A sander's table hangs on this bracket, which lets it tilt 45 degrees and locks it. Datum: the tilt axis at the face of a fixed pad. Seen from the front, x points right, away from the disc, and y up; angles are anticlockwise from x.

- The pad has a rib centred on the tilt axis: radius 40, 4 mm wide, 3.5 mm high, from 214 to 274 degrees. It guides the bracket and must stop it at both ends.
- An M6 lock screw enters the pad at radius 28, 246 degrees.
- A fixed pointer at radius 59, 241 degrees, shows the tilt. The table tilts clockwise.
- The table's underside is 10.5 mm below the axis. Its M5 threads are at x 29 and 56.5, 12 mm in front of the pad, and x 56.5, 20 mm behind it.
- 50 N can press on the table 157 mm behind the pad.
- Yearly quantity: 20,000.

Guide, stops, clamp slot and scale can all be cast into one piece, so this is a die casting in aluminium A380. Only the flange is machined: its top is faced, then it is spot-faced and drilled from below.

The upright is a flat plate of 51 mm radius, 6.5 mm thick. Its back has an arc groove 4.4 mm wide and 3.8 mm deep. The groove is 45 degrees longer than the rib, so its ends stop the table. A 6.6 mm slot at radius 28 passes the lock screw through the same swing. The bevelled rim carries a tick each 5 degrees.

The flange is 45 x 53 mm and 5 mm thick at the plate, and reaches to both sides of the plate to take all three screws. The worst load bends it with 50 x 157 = 7,850 Nmm. On the flange alone that is 7,850 / 188 = 42 MPa, and three gussets below lower it further.

The model, in FreeCAD:

```python
"""Trunnion."""

import math

import FreeCAD as App
import Part
from FreeCAD import Vector

M5_HOLE = 5.5
M6_HOLE = 6.6
TABLE_EDGE = 1
DISC_TABLE_T = 11.5
TRUNNION_R, TRUNNION_T, TRUNNION_END, TRUNNION_BEVEL, TILT = 51, 6.5, -39, (4, 2), 45
GUSSETS, GUSSET_H = (27, 35, 43), 6
LOCK_R, LOCK_ANGLE = 28, 246
RIB_R, RIB_ANGLE, RIB_ARC, RIB_W, RIB_H = 40, 214, 60, 4, 3.5  # arc rib that guides the trunnion
POINTER_ANGLE = 241
FLANGE_X, FLANGE_Y, FLANGE_Z = (18, 63), (-15, TABLE_EDGE - DISC_TABLE_T), (-36, 17)
TABLE_SCREWS = [(29, 12), (56.5, 12), (56.5, -20)]

ORIGIN, X_AXIS, Z_AXIS = Vector(0, 0, 0), Vector(1, 0, 0), Vector(0, 0, 1)


def span(xs, ys, z=0):
    """A rectangle from one x to the other and from one y to the other."""
    (x0, x1), (y0, y1) = xs, ys
    return Part.makePolygon([Vector(x0, y0, z), Vector(x1, y0, z), Vector(x1, y1, z), Vector(x0, y1, z), Vector(x0, y0, z)])


def drafted(xs, ys, height, angle):
    """A block on z = 0 that narrows by the draft angle, downwards if the height is negative."""
    x0, x1 = xs
    tall, side = abs(height), 1 if height > 0 else -1
    inset = tall * math.tan(math.radians(angle))
    # a wedge narrows along Y, so it is made lying down and then turned up or down
    z0, z1 = sorted(-side * y for y in ys)
    block = Part.makeWedge(x0, 0, z0, z0 + inset, x0 + inset, x1, tall, z1, z1 - inset, x1 - inset)
    return block.rotated(ORIGIN, X_AXIS, side * 90)


def turned(*profile, angle=360):
    """The solid that a half section of (radius, z) sweeps about Z."""
    points = [Vector(r, 0, z) for r, z in profile]
    return Part.Face(Part.makePolygon(points + points[:1])).revolve(ORIGIN, Z_AXIS, angle)


def arc_slot(radius, start, size, width, height, angle):
    """A round-ended slot along an arc about Z, narrowing upwards by the draft angle."""
    low = width / 2
    high = low - height * math.tan(math.radians(angle))
    end = turned((0, 0), (low, 0), (high, height), (0, height), angle=180)
    slot = turned((radius - low, 0), (radius + low, 0), (radius + high, height), (radius - high, height), angle=size)
    slot = slot.fuse(end.rotated(ORIGIN, Z_AXIS, 180).translated(Vector(radius, 0, 0)))
    slot = slot.fuse(end.translated(Vector(radius, 0, 0)).rotated(ORIGIN, Z_AXIS, size))
    return slot.removeSplitter().rotated(ORIGIN, Z_AXIS, start)


SPOT_D, SPOT_Y = 10.5, FLANGE_Y[0] + 0.4


def trunnion_face(inset=0.0):
    """A flat round plate with a bevelled rim."""
    (wide, deep), top = TRUNNION_BEVEL, TRUNNION_T - inset
    return turned((0, 0), (TRUNNION_R + wide, 0), (TRUNNION_R + wide, top - 2 * deep), (TRUNNION_R - wide, top), (0, top))


def cast_trunnion():
    ticks = []  # scale, a tick each 5 degrees
    for degrees in range(0, TILT + 1, 5):
        length = 5 if degrees % 15 else 8
        tick = Part.makeBox(length + 1, 0.7, TRUNNION_T / 2, Vector(TRUNNION_R - length, -0.35, TRUNNION_T / 2))
        ticks.append(tick.rotated(ORIGIN, Z_AXIS, POINTER_ANGLE + degrees))
    ticks = Part.makeCompound(ticks).cut(trunnion_face(0.3))

    rim = TRUNNION_R - TRUNNION_T * math.tan(math.radians(3))
    trunnion = (
        drafted((TRUNNION_END, TRUNNION_R), (-2 * TRUNNION_R, FLANGE_Y[0]), TRUNNION_T, 3)
        .common(turned((0, 0), (TRUNNION_R, 0), (rim, TRUNNION_T), (0, TRUNNION_T)))
        .common(trunnion_face())
        .cut(ticks)
    )

    for z in FLANGE_Z:
        trunnion = trunnion.fuse(drafted(FLANGE_X, (FLANGE_Y[0] - 0.5, FLANGE_Y[1] + 1), z, 1))
    for x in GUSSETS:  # gussets under the flange
        sections = [
            span((x - width / 2, x + width / 2), (FLANGE_Y[0] - high, FLANGE_Y[0] + 1), z)
            for z, width, high in ((0, 5, GUSSET_H), (FLANGE_Z[0] + 2, 3.5, 0.5))
        ]
        trunnion = trunnion.fuse(Part.makeLoft(sections, True, True))
    trunnion = trunnion.cut(Part.makeBox(100, -FLANGE_Y[1], 100, Vector(0, FLANGE_Y[1], -50)))

    trunnion = trunnion.cut(arc_slot(LOCK_R, LOCK_ANGLE - 1, TILT + 2, M6_HOLE, TRUNNION_T, -3))
    # groove for the pad's rib: its ends stop the table
    return trunnion.cut(arc_slot(RIB_R, RIB_ANGLE, RIB_ARC + TILT, RIB_W + 0.4, RIB_H + 0.3, 5))


trunnion = cast_trunnion()
for x, z in TABLE_SCREWS:
    trunnion = trunnion.cut(Part.makeCylinder(SPOT_D / 2, 2, Vector(x, SPOT_Y, z), Vector(0, -1, 0)))
    trunnion = trunnion.cut(Part.makeCylinder(M5_HOLE / 2, 10, Vector(x, SPOT_Y + 5, z), Vector(0, -1, 0)))

result = trunnion.removeSplitter()
Part.show(result)
```
